Upper case of a 12 V tube heater; 4,000 a year. Flame-retardant, splashed with water and ethanol. Millimetres: x from the middle, y rearward, z from the bench.

- Base: rim at z 5; 2.9 screws at (±48, −57, 20) and (±47, 66.8, 45).
- Block at 100 °C: 72 × 48, centred on y 31.5, standing on a plate at z 44.5. Sponge on the plate, 4 thick, round a 73 × 49 opening; squeeze to 2.8.
- Lid: skirt 104 wide, y −17 to 67, seated at z 61. Jaws 2.4 apart at x ±35, z 62.
- Hinge pins: 2.5 thick, at y 71.7, z 61, from the lid's ears, which end at x ±28, out to x ±32.6; 95 N upward each. The open lid's back bears at y 81, z 56.2 with 190 N.
- Lid plug: 9.8 × 4.5; a silicone grommet on its leads then closes the opening.
- Panel: 32° slope through y −64, z 38.4; board 12 below. From there: 6 shaft at (0, 0) with a 31 knob, keys 13.5 × 7.6 at (35, 11) and (35, −2), turned 4° anticlockwise, display 60 × 18 at (0, 32), under a window; 2.2 board screws at (±37, 33) and (±24, −8).
- Rear: 12.7 × 19 switch, M12 jack.

The case stands 0.5 mm from a block at 100 °C, where ABS would soften, so it is flame-retardant polycarbonate. It is injection moulded, mostly with 2.5 mm walls.

The lid sits in a gutter at z 61 that drains over a notch between the hinge cheeks. The lead opening is a chimney that rises 5.8 mm above the notch's floor. Below it, a hood reaches to y 83. It shelters switch and jack and stops the lid, so its 2 mm wall thickens towards the root.

Each pin lies in a slot open upward for 1.2 mm, then in one open downward. Together they hold it both ways and need no slide. Ribs at x ±35 carry 0.2 mm beads for the lid's jaws. These undercut the mould's upward pull: 2.8 mm wide over a waist of 2.36 mm, they would have to squeeze by 16%, where polycarbonate bears about 4%, so a plain mould would shear them. The mould's upper half therefore has small slides beside these two ribs. Before it lifts, they draw back 0.3 mm along the gutter, which clears the beads' overhang of 0.22 mm a side.

The pocket's 2 mm wall ends at z 47.3, which squeezes the sponge to 2.8 mm. A dam round the shaft's hole keeps run-off out. The board's pilot holes are square to the slope, so they are drilled after moulding.

The part in CadQuery (millimetres):

```python
"""Housing."""

import math
import cadquery as cq

FOOTPRINT = (58, -81, 76.5, 145, 7.5, 8)
GUTTER = (53.3, -18.7, 69.3, 240, 4, 8)
DECK_FOOT = (48.2, -12.6, 62.8, 240, 4, 8)
DECK_TOP = (46.6, -9.6, 61.3, 240, 3, 7)
RIB_FOOT = (50, -15.2, 64, 240, 4, 8)
RIB_TOP = (48.6, -12.6, 63, 240, 4, 8)
DRAFT = 2
WALL = 2.5
WINDOW_T = 1.2
TAPE_T = 0.1
SEAM_Z, GUTTER_Z, RIM_Z, RIB_Z, DECK_Z, COLLAR_Z = 5, 61, 64, 66, 69, 73.5
EDGE_R, BROW_R = 1.5, 6
RIB_W, FRONT_RIBS, SIDE_RIBS = 2.4, (-35, 0, 35), (3.5, 49)
POCKET_PLAY, POCKET_WALL = 0.5, 2
HOOD = ((45.4, SEAM_Z), (43.5, 45.3), (32.4, 56.2))  # foot, knee, shoulder
HOOD_Y, HOOD_WALL, HOOD_TAPER, SILL_Z = 83, 2, 5, HOOD[2][1]  # thicker at its root, since it stops the lid
NOTCH_HALF, NOTCH_Y = 28.4, 63.3
CHIMNEY, CHIMNEY_AT, CHIMNEY_WALL = (11, 4.8), (0, 65.7, 62), 1.2  # passes the lid's JST PH plug, 9.8 x 4.5
ROCKER_AT = (30.2, 27.2)
ROCKER_BODY = (12.7, 19)
JACK_AT, JACK_D = (-33.3, 22), 12  # M12 panel jack for a 5.5 x 2.1 barrel plug
CASE_POSTS = [(s * x, y, z) for s in (-1, 1) for x, y, z in ((48, -57, 20), (47, 66.8, 45))]
BOSS_D = 6.2
PILOT_D = 2.4
SLOPE = 32
PANEL = cq.Plane((0, -64, 38.4), (1, 0, 0), (0, -math.sin(math.radians(SLOPE)), math.cos(math.radians(SLOPE))))
CROWN_HALF, CROWNS = 65, ((-30, 12.2), (60, 2.6))  # the crown flattens up the slope: y, drop at the sides
WINDOW_HALF, WINDOW_EDGES = 54.3, ((-47.4, -41.8), (-25.8, -21.6))  # y in the middle and at the ends
DISPLAY_Y = 32
DISPLAY_HOLE = (58, 16.5)
RECESS_D, RECESS_DEPTH = 34, 3
SHAFT_HOLE, SHAFT_HOLE_Y, DAM_WALL, DAM_Z = 14, 0.7, 1.5, 1.5  # a dam that rises inside the knob
KEY = (13.5, 7.6)
KEY_AT = ((35, 11), (35, -2))
KEY_TURN = 4
KEY_PLAY = 0.35
PANEL_PCB_Z = -12
PANEL_SCREWS = [(s * x, y) for s in (-1, 1) for x, y in ((37, 33), (24, -8))]
PCB_BOSS = 4.4
PCB_PILOT = 1.8
PCB_PILOT_DEPTH = 5.8
BLOCK = (72, 48, 36)
BLOCK_Y = 31.5
BLOCK_Z = 44.5
POCKET = [v + 2 * POCKET_PLAY for v in BLOCK[:2]]
GASKET_SQUEEZED = 2.8
HINGE_Y = 71.7
HINGE_Z = GUTTER_Z
PIN_D = 2.5
PIN_PLAY = 0.2
LEDGE = 1.2
BEARING_L = 3
CATCHES = FRONT_RIBS[::2]
BEAD = 0.2  # an undercut, freed by slides in the mould's upper half
BEAD_Z = 63
tan = lambda degrees: math.tan(math.radians(degrees))
rear_y = lambda z: FOOTPRINT[2] - (z - SEAM_Z) * tan(DRAFT)
on_panel = lambda x, y, z: cq.Location(PANEL) * cq.Location((x, y, z))


def loft(*sections):
    """A ruled solid through the sections."""
    return cq.Solid.makeLoft([section.val() for section in sections], True)


def rounded(plane, size, r):
    """A rectangle with rounded corners, centred on the workplane."""
    return plane.rect(size[0] - 2 * r, size[1] - 2 * r).offset2D(r)


def outline(sizes, z, inset=0):
    """A rounded oblong with a bowed front, at height z."""
    half, front, rear, bow, r_front, r_rear = sizes
    x, y = half - inset, rear - inset
    corner_y = front + bow - math.sqrt((bow - inset) ** 2 - x**2)
    wire = (
        cq.Workplane(origin=(0, 0, z))
        .moveTo(-x, corner_y)
        .threePointArc((0, front + inset), (x, corner_y))
        .lineTo(x, y)
        .lineTo(-x, y)
        .close()
        .val()
    )
    plan = cq.Face.makeFromWires(wire)
    for end, r in (("<Y", r_front), (">Y", r_rear)):
        corners = cq.Workplane(obj=plan).vertices(end).vals()
        plan = plan.fillet2D(max(r - inset, 1), corners)
    return cq.Workplane(origin=(0, 0, z)).add(plan.outerWire()).toPending()


def over_panel(depth):
    """All that lies outside the crowned panel, from that depth on."""
    air = loft(
        *[
            cq.Workplane("XZ", origin=(0, y, 0))
            .moveTo(-CROWN_HALF, -drop)
            .threePointArc((0, 0), (CROWN_HALF, -drop))
            .lineTo(CROWN_HALF, 50)
            .lineTo(-CROWN_HALF, 50)
            .close()
            for y, drop in CROWNS
        ]
    )
    return air.moved(on_panel(0, 0, -depth))


def window_prism():
    (low, low_end), (high, high_end) = WINDOW_EDGES
    return (
        cq.Workplane()
        .moveTo(-WINDOW_HALF, low_end)
        .threePointArc((0, low), (WINDOW_HALF, low_end))
        .lineTo(WINDOW_HALF, high_end)
        .threePointArc((0, high), (-WINDOW_HALF, high_end))
        .close()
        .extrude(DECK_Z)
    )


def hood_prism(inset, start, taper):
    """The hood's outline, run forward from y = start into the rear wall."""
    (x0, z0), (x1, z1), (x2, z2) = HOOD
    side = [(x0 - inset, z0 - inset), (x1 - inset, z1 - inset * tan(22.5)), (x2 - inset * tan(22.5), z2 - inset)]
    return (
        cq.Workplane("XZ", origin=(0, start, 0))
        .polyline(side + [(-x, z) for x, z in side[::-1]])
        .close()
        .extrude(start - rear_y(RIM_Z), taper=taper)
    )


def hinge_notch(half, y, z, height):
    """A sharp-cornered notch that widens upward, from y to the rear."""
    return loft(
        *[
            cq.Workplane(origin=(0, y + 10, z + rise)).rect(2 * (half + rise * tan(1)), 20 + 2 * rise * tan(1))
            for rise in (0, height)
        ]
    )


def knob_dish(grow):
    """The knob's recess; its upper wall leans so that it leaves the mould."""
    depth = RECESS_DEPTH + grow
    sections = []
    for z in (0.3, -depth):
        lean = -z * tan(SLOPE + DRAFT) / 2
        sections.append(cq.Workplane(cq.Plane(on_panel(0, -lean, z))).circle(RECESS_D / 2 + grow - lean))
    return loft(*sections)


def shaft_dam(d, low, high):
    """A drafted round about the knob's shaft, upright in the mould, between two heights over the panel."""
    return loft(
        *[
            cq.Workplane(cq.Plane(on_panel(0, SHAFT_HOLE_Y + z * tan(SLOPE), z))).circle(d / 2 - z * tan(DRAFT))
            for z in (low, high)
        ]
    )


def key_holes():
    return (
        cq.Workplane(PANEL)
        .pushPoints(KEY_AT)
        .slot2D(KEY[0] + 2 * KEY_PLAY, KEY[1] + 2 * KEY_PLAY, KEY_TURN)
        .extrude(-3 * WALL)
    )


def rear_holes():
    return (
        cq.Workplane("XZ", origin=(0, FOOTPRINT[2], 0))
        .pushPoints([ROCKER_AT])
        .rect(ROCKER_BODY[0] + 0.3, ROCKER_BODY[1] + 0.3)
        .pushPoints([JACK_AT])
        .circle(JACK_D / 2 + 0.15)
        .extrude(2 * WALL)
    )


def pin_slot(side, run, length):
    """A hinge pin's seat, open upward or downward over that run."""
    r, draft = (PIN_D + PIN_PLAY) / 2, abs(run) * tan(0.55)
    return (
        cq.Workplane("YZ", origin=(side * (NOTCH_HALF + LEDGE), HINGE_Y, HINGE_Z))
        .moveTo(-r, 0)
        .threePointArc((0, -math.copysign(r, run)), (r, 0))
        .lineTo(r + draft, run)
        .lineTo(-r - draft, run)
        .close()
        .extrude(length)
    )


def housing_skin():
    """The housing's outside, as a solid."""
    skin = outline(FOOTPRINT, SEAM_Z).extrude(RIM_Z - SEAM_Z, taper=DRAFT).cut(over_panel(0))
    skin = skin.faces(">Z").edges("<Y").fillet(BROW_R)
    sides = skin.faces().filter(lambda f: f.BoundingBox().zmin < SEAM_Z + 1).edges().vals()
    tops = skin.faces().filter(lambda f: f.BoundingBox().zmin >= SEAM_Z + 1)
    skin = tops.edges().filter(lambda e: any(e.isSame(s) for s in sides)).fillet(EDGE_R)
    # gutter that the lid sits in, deck, and the ribs that centre the lid
    skin = skin.cut(outline(GUTTER, GUTTER_Z).extrude(DECK_Z - GUTTER_Z, taper=-1))
    skin = skin.union(loft(outline(DECK_FOOT, GUTTER_Z), outline(DECK_TOP, DECK_Z)))
    skin = skin.faces(">Z").edges().fillet(0.8)
    ribs = (
        cq.Workplane(origin=(0, 0, GUTTER_Z))
        .pushPoints([(x, DECK_FOOT[1]) for x in FRONT_RIBS])
        .rect(RIB_W, 16)
        .pushPoints([(0, y) for y in SIDE_RIBS])
        .rect(2 * GUTTER[0], RIB_W)
        .extrude(RIB_Z - GUTTER_Z, taper=1)
    )
    beads = (
        cq.Workplane("XZ", origin=(0, DECK_FOOT[1] + 7, BEAD_Z))
        .pushPoints([(x, 0) for x in CATCHES])
        .circle(RIB_W / 2 + BEAD)
        .extrude(14)
    )
    skin = skin.union(ribs.union(beads).intersect(loft(outline(RIB_FOOT, GUTTER_Z), outline(RIB_TOP, RIB_Z))))
    # collar and pocket of the block
    collar = rounded(
        cq.Workplane(origin=(0, BLOCK_Y, DECK_Z)), [v + 2 * (POCKET_WALL + 0.2) for v in POCKET], 1
    ).extrude(COLLAR_Z - DECK_Z, taper=1)
    pocket = rounded(cq.Workplane(origin=(0, BLOCK_Y, BLOCK_Z + GASKET_SQUEEZED)), POCKET, 0.5).extrude(
        BLOCK[2], taper=-0.6
    )
    skin = skin.union(collar).cut(pocket)
    # hinge notch, and the hood that keeps spills off switch and jack
    hood = hood_prism(0, HOOD_Y, 0).cut(hood_prism(HOOD_WALL, HOOD_Y, HOOD_TAPER))
    skin = skin.cut(hinge_notch(NOTCH_HALF, NOTCH_Y, SILL_Z, RIM_Z - SILL_Z + 1)).union(hood)
    # chimney that lifts the way in of the lid's leads out of the drain
    chimney = rounded(
        cq.Workplane(origin=CHIMNEY_AT), [v + 2 * CHIMNEY_WALL for v in CHIMNEY], 1 + CHIMNEY_WALL
    ).extrude(SILL_Z - CHIMNEY_AT[2], taper=-1)
    skin = skin.union(chimney)
    # ledges that carry the hinge pins and dam their bearings, open above
    for side in (-1, 1):
        skin = skin.cut(pin_slot(side, RIM_Z - SILL_Z, -side * 2 * LEDGE))
    # recesses of window and knob
    skin = skin.cut(window_prism().intersect(over_panel(WINDOW_T + TAPE_T)))
    skin = skin.cut(knob_dish(0))
    return skin.union(shaft_dam(SHAFT_HOLE + 2 * DAM_WALL, -RECESS_DEPTH - 1, DAM_Z))


def housing_room():
    """The housing's inside, as a solid."""
    room = outline(FOOTPRINT, SEAM_Z, WALL).extrude(RIM_Z - SEAM_Z - WALL, taper=DRAFT).cut(over_panel(WALL))
    room = room.cut(outline(GUTTER, GUTTER_Z - WALL, -WALL).extrude(2 * WALL, taper=-DRAFT * 3))
    room = room.union(
        loft(outline(DECK_FOOT, GUTTER_Z - WALL, WALL - 0.5), outline(DECK_TOP, DECK_Z - WALL, WALL - 0.5))
    )
    pocket = rounded(
        cq.Workplane(origin=(0, BLOCK_Y, BLOCK_Z + GASKET_SQUEEZED)),
        [v + 2 * POCKET_WALL for v in POCKET],
        POCKET_WALL,
    ).extrude(BLOCK[2], taper=-0.6)
    notch = hinge_notch(NOTCH_HALF + WALL, NOTCH_Y - WALL + 0.3, SILL_Z - WALL, GUTTER_Z - SILL_Z + 1)
    room = room.cut(pocket).cut(notch).cut(knob_dish(WALL - 0.5))
    # bosses of the base screws, tied to the side walls
    for x, y, z in CASE_POSTS:
        boss = cq.Workplane(origin=(x, y, z)).circle(BOSS_D / 2).extrude(RIM_Z - z, taper=-0.6)
        web = (
            cq.Workplane(origin=(x + math.copysign(5, x), y, z + 1))
            .rect(10, 1.2)
            .extrude(RIM_Z - z, taper=-0.6)
        )
        pilot = cq.Solid.makeCone(
            PILOT_D / 2 + 0.03, PILOT_D / 2 - 0.08, 12, cq.Vector(x, y, z), cq.Vector(0, 0, 1)
        )
        room = room.cut(boss.union(web).cut(pilot))
    # upright bosses under the panel, their seats parallel to it
    over_pcb = cq.Workplane(cq.Plane(on_panel(0, 0, PANEL_PCB_Z))).rect(200, 200).extrude(50)
    for x, y in PANEL_SCREWS:
        seat_x, seat_y, seat_z = on_panel(x, y, PANEL_PCB_Z).toTuple()[0]
        boss = (
            cq.Workplane(origin=(seat_x, seat_y - 1.5, seat_z - 4))
            .slot2D(3 + PCB_BOSS - 0.1, PCB_BOSS - 0.1, 90)
            .extrude(18, taper=-0.6)
        )
        room = room.cut(boss.intersect(over_pcb))
    return room


def housing_shell():
    """The housing as moulded."""
    shell = housing_skin().cut(housing_room()).cut(key_holes()).cut(rear_holes())
    # openings for display and encoder
    display = rounded(cq.Workplane(cq.Plane(on_panel(0, DISPLAY_Y, -WALL))), DISPLAY_HOLE, 1).val()
    opening = cq.Solid.extrudeLinear(cq.Face.makeFromWires(display), cq.Vector(0, 0, 4 * WALL))
    shell = shell.cut(opening.moved(cq.Location((0, 0, -2 * WALL))))
    shell = shell.cut(shaft_dam(SHAFT_HOLE, -RECESS_DEPTH - WALL, DAM_Z + 1))
    # the lid's leads, and bearings of the hinge pins, cored from below
    leads = rounded(cq.Workplane(origin=CHIMNEY_AT), CHIMNEY, 1).extrude(
        SILL_Z - WALL - CHIMNEY_AT[2], taper=-0.6
    )
    shell = shell.cut(leads)
    for side in (-1, 1):
        shell = shell.cut(pin_slot(side, -HINGE_Z / 2, side * (BEARING_L + 0.5)))
    return shell


pilots = (
    cq.Workplane(cq.Plane(on_panel(0, 0, PANEL_PCB_Z)))
    .pushPoints(PANEL_SCREWS)
    .circle(PCB_PILOT / 2)
    .extrude(PCB_PILOT_DEPTH)
)
result = housing_shell().cut(pilots)  # drilled in a jig
```
